This panel fills the cab's left side behind the door. Measure rearward from the door pillar's axis and up from the cab floor.

The frame is 60 mm square tube with 10 mm corners: the pillar at 0, a rear post at 375 mm and a roof rail at 1,485 mm, all on centre lines. Post and rail join in a 180 mm bend. The panel is welded to the tubes' outer faces. The door's edge is at −3 mm.

A pane is bonded outside, with corners at (65, 555), (325, 540), (325, 1,390) and (65, 1,410), rounded 40, 40, 100 and 40 mm. A 16 mm seal surrounds it.

Two hinge leaves, 3 to 42 mm back, are welded on at 205 to 255 and 1,215 to 1,265 mm. A door holder with an M8 bolt sits at (315, 477) and lets go at 150 N. Weatherproof, 400 a year.

A flat sheet of 3 mm DC01 is enough here, since the tubes behind it carry the cab's loads. It is cut in one pass with no folds.

The front edge stands 3 mm behind the pillar's axis, so there is a 6 mm gap to the door, and the sheet laps 27 mm onto the pillar. The hinge leaves therefore lie mostly over the tube, which takes the door's weight.

At the rear and top the sheet stops 12 mm short of the tubes' centre lines. It rests on their flat faces there and leaves room outside for a fillet weld. Its top corner follows the bend at 168 mm radius.

The window opening is 12 mm smaller than the pane all round, which gives the glass a ledge to bond to. The seal lies wholly on sheet between the tubes. The door holder gets a 9 mm hole below the pane.

CAD program (CadQuery, mm):

```python
"""Quarter panel. x runs rearward and y up; the door pillar's axis is at x = 125 and the cab floor at y = 845."""

import cadquery as cq

FLOOR_Z = 845
HOOP_R, CAB_X, PILLAR_X = 180, (-460, 500), 125
HOOP = [(320, 2150), (-185, 2150), (-280, 1400)]
PANEL, LAP = 3, -12
GLASS_LAP = 12
BUFFER_AT = (440, 1322)
QUARTER_PANE = [(190, 1400, 40), (450, 1385, 40), (450, 2235, 100), (190, 2255, 40)]  # corners (x, y, radius)

front, rear = PILLAR_X + 3, CAB_X[1] + LAP
hoop_x, hoop_y = HOOP[0]
top = hoop_y + HOOP_R + LAP

panel = (
    cq.Workplane("XY")
    .moveTo(front, FLOOR_Z)
    .lineTo(rear, FLOOR_Z)
    .lineTo(rear, hoop_y)
    .tangentArcPoint((hoop_x, top), relative=False)
    .lineTo(front, top)
    .close()
    .moveTo(*BUFFER_AT)
    .circle(9 / 2)
    .extrude(PANEL / 2, both=True)
)

# The hole behind the pane
opening = (
    cq.Workplane("XY")
    .polyline([(x, y) for x, y, r in QUARTER_PANE])
    .close()
    .offset2D(-GLASS_LAP)
    .extrude(PANEL, both=True)
)
for x, y, r in QUARTER_PANE:
    corner = cq.selectors.NearestToPointSelector((x, y, 0))
    opening = opening.edges("|Z").edges(corner).fillet(r - GLASS_LAP)

result = panel.cut(opening)
```
